- Carries the outer ring of the support bearing on one side of a robot's tilting wrist. A reducer on the other side locates the wrist along the axis, so this bearing must not.
- Datum: the floor of the fork's side pocket, positive outward, on the tilt axis.
- Fork: Ø62 bore through the floor, eight M4 threads on Ø70, pocket Ø81.
- Bearing: 30 × 42 × 7, from +1 to +8.
- Inside, the wrist's Ø60 flange turns and ends at −3.
- Outside, a pulley hub of Ø15 starts at +9 and its Ø27 flange at +14.
- Radial load: about 1 kN, when the roll joint pushes at its peak.
- 400 a year, under a closed cover.

What matters is that the bearing seat runs true to the fork's bore. The cap is therefore turned from 6061-T6, with pilot and seat cut in one chucking, and drilled afterwards.

The pilot fits the Ø62 bore and is 2 mm long, which leaves 1 mm to the turning flange. A flange of Ø79 × 8 lies on the pocket's floor under eight M4.

The Ø42 seat runs from −2 to +8.3. The bearing ends at +8, so its outer ring has 0.3 mm before the lip and is free inward: it floats, as asked. The lip is open to Ø38, well clear of the pulley's hub, and sits in a collar of Ø52 that rises to +11. That is 3 mm below the pulley's flange, and the collar leaves the screw heads free.

The load is light for the seat: 1,000 / (42 × 7) = 3.4 MPa.

The part in build123d (millimetres):

```python
"""Bearing cap."""

import math
from typing import NamedTuple
from build123d import *

FIT = 0.03  # comes off a pilot or shaft
LEAD_IN = 0.5
PITCH = {3: 0.5, 4: 0.7, 5: 0.8, 6: 1, 8: 1.25, 10: 1.5, 12: 1.75, 14: 2, 16: 2}
CLEAR = {3: 3.4, 4: 4.5, 5: 5.5, 6: 6.6, 8: 9, 10: 11, 12: 13.5, 14: 15, 16: 18}
SEAT = {3: 6.5, 4: 8, 5: 10, 6: 11, 8: 15, 10: 18, 12: 20, 14: 23, 16: 28}  # counterbores
POINT = 1 / math.tan(math.radians(59))  # a drill's point over its radius


def sin(degrees):
    return math.sin(math.radians(degrees))


def cos(degrees):
    return math.cos(math.radians(degrees))


WAY = {sign + axis: Vector(*(float(sign + "1") * (axis == a) for a in "XYZ")) for axis in "XYZ" for sign in "+-"}
CENTRE = (0, 0)


def spot(out, level, place):
    u, v = place[:2]
    return Vector({"X": (level, u, v), "Y": (u, level, v), "Z": (u, v, level)}[out[1]])


def standing(out, level, place=CENTRE, x=None):
    """The place of a piece whose own z looks the way of that face."""
    return Plane(spot(out, level, place), x_dir=WAY[x or ("+Y" if out[1] == "X" else "+X")], z_dir=WAY[out]).location


def at_angles(diameter, angles, centre=CENTRE):
    return [(centre[0] + diameter / 2 * cos(a), centre[1] + diameter / 2 * sin(a)) for a in angles]


def circle_of(count, diameter, centre=CENTRE):
    return at_angles(diameter, [(k + 0.5) * 360 / count for k in range(count)], centre)


def closed(arcs, on):
    """The face inside a chain of arcs (start, middle, end), joined by straight lines."""
    edges = []
    for (start, middle, end), following in zip(arcs, arcs[1:] + arcs[:1]):
        if (end - start).length > 1e-6:
            edges.append(Edge.make_three_point_arc(start, middle, end))
        if (following[0] - end).length > 1e-6:
            edges.append(Edge.make_line(end, following[0]))
    face = Face(Wire(edges))
    return on * (face if face.normal_at().Z > 0 else Face(Wire([e.reversed() for e in edges[::-1]])))


def outline(corners, on=Plane.XY):
    """A polygon through corners (u, v) or (u, v, radius)."""
    points, arcs = [Vector(*c[:2]) for c in corners], []
    for k, corner in enumerate(corners):
        here, radius = points[k], corner[2] if len(corner) > 2 else 0
        back, ahead = (points[k - 1] - here).normalized(), (points[(k + 1) % len(points)] - here).normalized()
        half = back.get_angle(ahead) / 2
        leg, bulge = radius * cos(half) / sin(half), radius / sin(half) - radius
        arcs.append((here + back * leg, here + (back + ahead).normalized() * bulge if radius else here, here + ahead * leg))
    return closed(arcs, on)


def stepped(start, steps, hollow=False, chamfer=LEAD_IN):
    """One side (radius, z) of a round piece from steps (diameter, to z), with its sharp edges chamfered."""
    points, sign = [], -1 if hollow else 1
    for k, (diameter, end) in enumerate(steps):
        r = diameter / 2
        for z, inward, other in ((start, 1, k - 1), (end, -1, k + 1)):
            rise = sign * (r - steps[other][0] / 2) if 0 <= other < len(steps) else math.inf
            edge = [(r - sign * chamfer, z), (r, z + inward * chamfer)][::inward]
            points += edge if rise > 1.5 * chamfer > 0 else [(r, z)]
        start = end
    return points


class Round(NamedTuple):
    """A turned shape about z: steps (diameter, to z) outside and inside, from z = start."""

    outside: list
    inside: list = ()
    start: float = 0
    chamfer: float = LEAD_IN

    @property
    def rim(self):
        return stepped(self.start, self.outside, chamfer=self.chamfer)

    @property
    def hole(self):
        return stepped(self.start, self.inside, True, self.chamfer) if self.inside else [(0, self.start), (0, self.outside[-1][1])]


def turn(shape, at=Location(), mode=Mode.ADD):
    """Revolves a Round, or a section of (radius, z) corners, about the z of at."""
    corners = shape.rim + shape.hole[::-1] if isinstance(shape, Round) else shape
    revolve(at * outline(corners, Plane.XZ), Axis(Plane(at).origin, Plane(at).z_dir), mode=mode)


class Holes(NamedTuple):
    """Like holes from the face that a screw's head or the mating piece bears on; seat (diameter, height) is sunk above it."""

    out: str
    level: float
    places: list
    d: float
    depth: float
    pitch: float = 0
    blind: bool = False
    seat: tuple = ()

    @property
    def drill(self):
        return round(self.d - self.pitch + 0.01, 1)

    @property
    def drilled(self):
        return self.depth + 3 * self.pitch * self.blind

    def tools(self):
        rim = [(self.seat[0] / 2, self.seat[1]), (self.seat[0] / 2, 0)] if self.seat else []
        rim += [(self.d / 2, 0), (self.d / 2, -self.depth)]
        if self.pitch and self.blind:
            rim += [(self.drill / 2, -self.depth), (self.drill / 2, -self.drilled)]
        tip = -self.drilled - self.drill / 2 * POINT * self.blind
        tool = Solid.revolve(outline([(0, rim[0][1]), *rim, (0, tip)], Plane.XZ), 360, Axis.Z)
        return [standing(self.out, self.level, place) * tool for place in self.places]


def tapped(out, level, places, m, depth, blind=True, seat=(), pitch=None):
    return Holes(out, level, places, m, depth, pitch or PITCH[m], blind, seat)


def clearance(out, level, places, m, depth, sunk=0, seat=None):
    return Holes(out, level, places, CLEAR[m], depth, seat=(seat or SEAT[m], sunk) if sunk else ())


def machine(*features, at=Location()):
    for feature in features:
        add([at * tool for tool in feature.tools()], mode=Mode.SUBTRACT)


class Wave(NamedTuple):
    """Strain-wave reducer with crossed-roller bearing: output face at z = 0, input toward +z."""

    output: float
    nose: float
    flange: float
    back: float
    nose_z: float
    front: float
    rear: float
    cup: float
    end: float
    shoulder: float
    circle: float
    count: int
    m: int
    output_places: list
    output_m: int
    ratio: int
    bore: float = 0
    bearings: tuple = ()  # levels of the two that carry a solid input shaft

    @property
    def fixings(self):
        return clearance("-Z", self.front, circle_of(self.count, self.circle), self.m, self.rear - self.front)

    @property
    def output_holes(self):
        return tapped("-Z", 0, self.output_places, self.output_m, 2.4 * self.output_m)


WAVE_17 = Wave(52, 62, 79, 54, 8.5, 16, 24, 24, 30, 30, 70, 8, 4, circle_of(6, 30), 5, 80, bearings=(13.5, 25))  # J5, with the short cup
BEARING_6806 = (30, 42, 7)
CAP_T = WAVE_17.rear - WAVE_17.front
BEARING_CAP = Round([(WAVE_17.nose - FIT, 0), (WAVE_17.flange, CAP_T), (52, CAP_T + 3)], [(BEARING_6806[1], CAP_T + 0.3), (38, CAP_T + 3)], -2)  # the outer ring floats: the J5 reducer locates the wrist
CAP_HOLES = clearance("+Z", CAP_T, WAVE_17.fixings.places, WAVE_17.m, CAP_T)

with BuildPart() as cap:
    turn(BEARING_CAP)
    machine(CAP_HOLES)

result = cap.part
```
